Base of a small two-wheeled classroom robot; everything else mounts on it. Positions are x, y in mm from the middle of the axle line, nose toward −y.
- Two motors along x at y = 0, to lie square: round-bottomed cans 16 across, |x| from 43.5 to 70.5, axis 7.2 above the top face. M2 clamp screws at (±52, ±9.8).
- Wheels start at |x| = 69.5.
- M3 screws: (−20.96, 3.53), (27.3, 2.26), (−15.88, −48.54), (12.06, −48.54), (0, −57.7), (0, −141.7), (±9.8, −178.2).
- M2 screws: (±34.3, −217.3).
- Soft plug-in caster cups, 12.9 across, at (±58.3, −212).
- A plug rises past the nose at x −9.5 to 18.5, y −217 to −214.
- Worst load: 3.9 N on the casters.
- Insulating under open circuit boards.
- 600 a year, no tooling money.

Open boards and no tooling point to laser-cut acrylic, 3 mm thick. A wide deck carries the motors, a swept wing carries the casters, and a 32 mm spine joins them. At the spine's root the load gives 3.9 × 130 / 48 = 11 MPa, well under acrylic's 70.

Each motor gets a notch 7 mm wide, open at the deck's edge. The round can sinks 0.8 mm into it and rests on two straight edges 24 mm long, which hold it square. The notch ends in a half round, so there is no sharp inner corner to start a crack. The clamp screws pass through short slots. The deck stops at 67.5 mm, 2 mm short of the wheels.

The caster holes are cut small and reamed to 12.75 mm: the soft cups are squeezed by 0.15 mm and stay without screws. A notch 40 mm wide at its base clears the plug at the nose. Outline corners are rounded to 0.5 mm.

CAD program (build123d, mm):

```python
"""Chassis plate."""

import math
from build123d import *

SIDES = (1, -1)  # left, right
M2_HOLE, M3_HOLE = 2.2, 3.2
MOTOR_X = 70.5
CAN_D = 16
CAN_L = 27
PLATE_T = 3
SEAT_SINK = 0.8  # each motor lies this deep in a notch, whose edges set it square; behind the brush cap the notch closes in a half round
SEAT_W, SEAT_END_X = 2 * math.sqrt(SEAT_SINK * (CAN_D - SEAT_SINK)), MOTOR_X - CAN_L
HALF_W, TAIL_Y, NOSE_Y, SPINE_HALF, DECK_REAR_Y, MOTOR_BAY_Y, CORNER_R = 67.5, 38.7, -222.5, 16, 27.5, 25, 0.5
PLATE_HALF = [(24, DECK_REAR_Y), (32, 37.5), (33.2, 33.5), (36.5, TAIL_Y), (36.5, MOTOR_BAY_Y), (HALF_W, MOTOR_BAY_Y), (HALF_W, -30), (54.2, -43), (54.2, -46), (21, -72.5),
              (SPINE_HALF, -82), (SPINE_HALF, -180), (21, -188.5), (HALF_W, -204.5), (HALF_W, -219), (64, NOSE_Y), (31, NOSE_Y), (20, -211)]
SIDE_WINDOW = [(49.5, -30), (29.5, -30), (24.5, -34.5), (24.5, -52.5), (28, -55.5), (49.5, -33.5)]
DECK_WINDOW_HALF = [(13.7, 0.5), (13.7, -15.5), (11.7, -17.5)]
NOSE_WINDOW_HALF = [(1.5, -184.5), (7, -195.5), (5.5, -198)]
SPARE_HOLES = [(11, 22), (32, -6.5), (37, -26), (12, -31.5), (9, -116), (9.6, -205), (34.3, -207.5), (34.3, -212.5)]
MOTOR_SLOT_X, MOTOR_SLOT_L, MOTOR_SLOT_STEP = (51, 61.5), 5.5, 4.8
EAR_Y = 9.8
CASTER_X, CASTER_Y = 58.3, -212
CUP_D = 12.9
CASTER_HOLE = CUP_D - 0.15  # reamed H7; the soft cup gives as it is pressed in
BRACKET_SCREW_X = 9.8
BRACKET_SCREW_Y = -178.2
UNO_X = -23.5
UNO_Y = 17.5
UNO_HOLES = [(13.97, 2.54), (15.24, 50.8), (66.04, 7.62), (66.04, 35.56)]
POWER_Y = -99.7
POWER_SCREW_U = 42
ARRAY_SCREW_X = 34.3
ARRAY_SCREW_Y = -217.3


def both_halves(half):
    """A closed outline from its left half, counter-clockwise."""
    return [(-x, y) for x, y in half] + half[::-1]


def mirrored(points):
    return [(side * x, y) for x, y in points for side in SIDES]


def uno_to_plate(u, v):
    return UNO_X + v, UNO_Y - u


TALL_STANDOFFS = [uno_to_plate(*hole) for hole in UNO_HOLES]
SHORT_STANDOFFS = [(0, POWER_Y + side * POWER_SCREW_U) for side in SIDES]
BRACKET_SCREWS = mirrored([(BRACKET_SCREW_X, BRACKET_SCREW_Y)])
ARRAY_SCREWS = mirrored([(ARRAY_SCREW_X, ARRAY_SCREW_Y)])
CASTERS = mirrored([(CASTER_X, CASTER_Y)])
caster_hole = CASTER_HOLE

with BuildPart() as plate:
    with BuildSketch():
        Polygon(*both_halves(PLATE_HALF), align=None)
        for window in (SIDE_WINDOW, [(-x, y) for x, y in SIDE_WINDOW[::-1]], both_halves(DECK_WINDOW_HALF), both_halves(NOSE_WINDOW_HALF)):
            Polygon(*window, align=None, mode=Mode.SUBTRACT)
        with Locations(*mirrored([(HALF_W, 0)])):
            SlotCenterToCenter(2 * (HALF_W - SEAT_END_X), SEAT_W, mode=Mode.SUBTRACT)
        fillet([v for v in vertices() if abs(abs(v.X) - SEAT_END_X) > 0.01], CORNER_R)
        slots = [(x, way * (EAR_Y + step)) for x in MOTOR_SLOT_X for way in SIDES for step in (0, MOTOR_SLOT_STEP)]
        with Locations(*mirrored(slots)):
            SlotOverall(MOTOR_SLOT_L, M2_HOLE, mode=Mode.SUBTRACT)
        with Locations(*TALL_STANDOFFS, *SHORT_STANDOFFS, *BRACKET_SCREWS, *mirrored(SPARE_HOLES)):
            Circle(M3_HOLE / 2, mode=Mode.SUBTRACT)
        with Locations(*ARRAY_SCREWS):
            Circle(M2_HOLE / 2, mode=Mode.SUBTRACT)
        with Locations(*CASTERS):
            Circle(caster_hole / 2, mode=Mode.SUBTRACT)
    extrude(amount=PLATE_T)

result = plate.part
```
